This is the stay that stops an 880 mm steel door at 110 degrees and holds it there. 480 a year, outdoors.

In plan, measure from the hinge axis with the door shut. The stay's foot turns 200 mm along the door and 36 mm inward. Its other end rides in a slot 16.5 mm wide in a shelf on the door, on the same line; the slot's end is centred 270 mm from the axis. At that end a notch runs 12 mm toward the door's skin. Wind that would shut the door drives the stay into it, at 108 degrees, and it holds until it is pulled aside.

In height, measure from the floor. The shelf is 3 mm thick with its underside 51 mm up. The foot enters 16.5 mm holes in two 5 mm flanges, 3 to 8 and 98 to 103 mm down, and a plate closes the bottom at 103. The floor's own hole is looser.

With 400 N on the open door's edge, the stay pulls with 400 x 890 / 128 = 2.8 kN. A slight set is acceptable then, but it must not let go.

With the door at 110 degrees, the end of its slot lies 397 mm from the foot's hole, and that fixes the reach. The stay is one 16 mm rod of S355, zinc-plated, with two bends.

The foot leg goes 103 mm down and stands on the plate; the two flanges keep it upright. The arm runs 25 mm above the floor. Its bends have a 24 mm centreline radius, so the lower one starts just above the hole. The far end rises to 76 mm, 22 mm past the shelf.

Nothing fastens the stay. The shelf hangs 18 mm above the arm, so the long foot cannot climb out while the door is on.

The pull acts about 55 mm above the upper flange: 2.8 kN x 55 = 154 Nm. On 402 mm³ that is 383 MPa, so the rod's skin yields slightly. The full section holds 683 x 355 = 242 Nm. In S235 it would hold 160, with almost nothing in reserve. This is to be tested.

The model, in CadQuery:

```python
"""Long stay. The origin is on the foot's axis at floor level, and x runs along the arm."""

import math

import cadquery as cq

PLATE = 3
FLANGE_T = 8
BASE_H = 100
FLOOR = FLANGE_T + BASE_H + PLATE
SILL_LINE = 26  # of the foot, inward from the wall's face; the hinge axis lies HINGE_OFF outside that face
WIDE_LEAF = 880
WIDE_SWING = 110
HINGE_OFF = 10
STAY_FOOT = 200  # from the hinge line: 400 N on the open leaf's edge pull the stay with 2.8 kN
GUIDE_SLOT = 360
STAY_D, STAY_HOLE, STAY_R, STAY_Z, GUIDE_Z = 16, 16.5, 24, 25, 51  # STAY_Z and GUIDE_Z are heights over the floor


def stay_rod(leaf, swing, sill):
    """One leg turns in the floor's frame, which it enters by the depth sill; the other rides in the door's slot, whose end sets that swing."""
    behind, slot_end = HINGE_OFF + SILL_LINE, HINGE_OFF + (leaf - GUIDE_SLOT - STAY_HOLE + STAY_D) / 2
    c, s = math.cos(math.radians(swing)), math.sin(math.radians(swing))
    guide_end = (slot_end * c + behind * s, behind * c - slot_end * s)
    reach = round(math.dist(guide_end, (STAY_FOOT, behind)), 1)
    path = (
        cq.Workplane("XZ")
        .moveTo(0, -sill)
        .lineTo(0, STAY_Z - STAY_R)
        .tangentArcPoint((STAY_R, STAY_R))
        .lineTo(reach - STAY_R, STAY_Z)
        .tangentArcPoint((STAY_R, STAY_R))
        .lineTo(reach, GUIDE_Z + 25)
    )
    return cq.Workplane("XY", origin=(0, 0, -sill)).circle(STAY_D / 2).sweep(path)


result = stay_rod(WIDE_LEAF, WIDE_SWING, FLOOR - FLANGE_T)
```
